- Keeps the lights of a small pixel display apart, so that each shows as its own square.
- Datum: centre of the light board's top face, z up.
- The board is 1.6 mm thick and carries 52 lights on a 4.4 mm pitch: an 8 x 8 field with three missing at each corner.
- It has two 1.8 mm holes for this part, at (-13.7, 13.7) and (13.7, -13.7), with free space below them.
- A clear cap lies above, its underside flat at z 9.6 out to a radius of 20.4 mm.
- A separate ring of lights on a 23.8 mm radius must stay uncovered.
- No load but its own weight in falls from 0.7 m. Yearly need: 2,000.

White ABS reflects the light up each well and can be staked with heat, so the grid needs no screws among the lights. It is moulded, with pins in the cavity forming the wells.

The grid is 9.4 mm high, which leaves 0.2 mm under the cap. Each well is 3.4 mm square at the top and narrows slightly toward the board, so that the pins draw out. The webs between are 1 mm at the top. A round rim of 20.3 mm radius closes the field inside the ring of lights; the wells it cuts at the corners have no light under them.

Two 1.6 mm pegs stand where the webs meet the rim. They pass through the board and are formed into heads 2.8 mm across underneath. The model shows them so; they must be moulded straight and 4.2 mm long, as a head takes 4.9 mm³ and the 2.6 mm of peg below the board then holds 5.0 mm³. Two pegs on a diagonal also fix the grid's angle to the lights.

The model, in build123d:

```python
"""Light grid."""

from functools import cache
from math import radians, tan
from build123d import *

DRAFT = 1
LENS_FIELD_Z = 82
LENS_WALL = 1.4
GRID_R, GRID_PITCH, GRID_CELLS, GRID_WEB = 20.3, 4.4, 8, 1
GRID_PEG_AT = 13.7
GRID_PEG_D = 1.6
GRID_HEAD_D, GRID_HEAD_H = 2.8, 0.8  # the pegs are staked under the light board
LIGHT_BOARD_TOP = 71
LENS_PLAY = 0.2
BOARD_T = 1.6
ON_BASE = (Align.CENTER, Align.CENTER, Align.MIN)
HANGING = (Align.CENTER, Align.CENTER, Align.MAX)


def slope(degrees):
    return tan(radians(degrees))


GRID_PEGS = [(-GRID_PEG_AT, GRID_PEG_AT), (GRID_PEG_AT, -GRID_PEG_AT)]


def post(d, z0, z1, draft=DRAFT):
    """A round post or hole that is d across at z0 and widens toward z1."""
    r0, r1 = d / 2, d / 2 + abs(z1 - z0) * slope(draft)
    with BuildPart() as solid:
        with Locations((0, 0, min(z0, z1))):
            Cone(*((r0, r1) if z1 > z0 else (r1, r0)), abs(z1 - z0), align=ON_BASE)
    return solid.part


def slab(width, length, z0, z1, draft=DRAFT * 0.6):
    """A rib or groove that is width x length at z0 and widens toward z1."""
    more = 2 * abs(z1 - z0) * slope(draft)
    with BuildPart() as solid:
        with BuildSketch(Plane.XY.offset(z0)):
            Rectangle(width, length)
        with BuildSketch(Plane.XY.offset(z1)):
            Rectangle(width + more, length + more)
        loft(ruled=True)
    return solid.part


@cache
def grid_moulding(peg_l):
    """The light grid with straight pegs of this length."""
    height, cell = LENS_FIELD_Z - LENS_WALL - LIGHT_BOARD_TOP - LENS_PLAY, GRID_PITCH - GRID_WEB
    with BuildPart() as cells:  # a light well over each pixel; those that the rim cuts stay dark
        with GridLocations(GRID_PITCH, GRID_PITCH, GRID_CELLS, GRID_CELLS):
            add(slab(cell, cell, height, 0, -DRAFT * 0.6))
        add(post(2 * (GRID_R - GRID_WEB), height, 0, -DRAFT), mode=Mode.INTERSECT)
    with BuildPart() as grid:
        add(post(2 * GRID_R, height, 0))
        add(cells.part, mode=Mode.SUBTRACT)
        with Locations(*GRID_PEGS):
            Cylinder(GRID_PEG_D / 2, peg_l, align=HANGING)
        chamfer(grid.edges().group_by(Axis.Z)[0], 0.3)
    return grid.part


with BuildPart() as grid:
    add(grid_moulding(BOARD_T + GRID_HEAD_H / 2))
    with Locations(*[(x, y, -BOARD_T) for x, y in GRID_PEGS]):  # heads as staked
        Cylinder(GRID_HEAD_D / 2, GRID_HEAD_H, align=HANGING)

result = grid.part
```
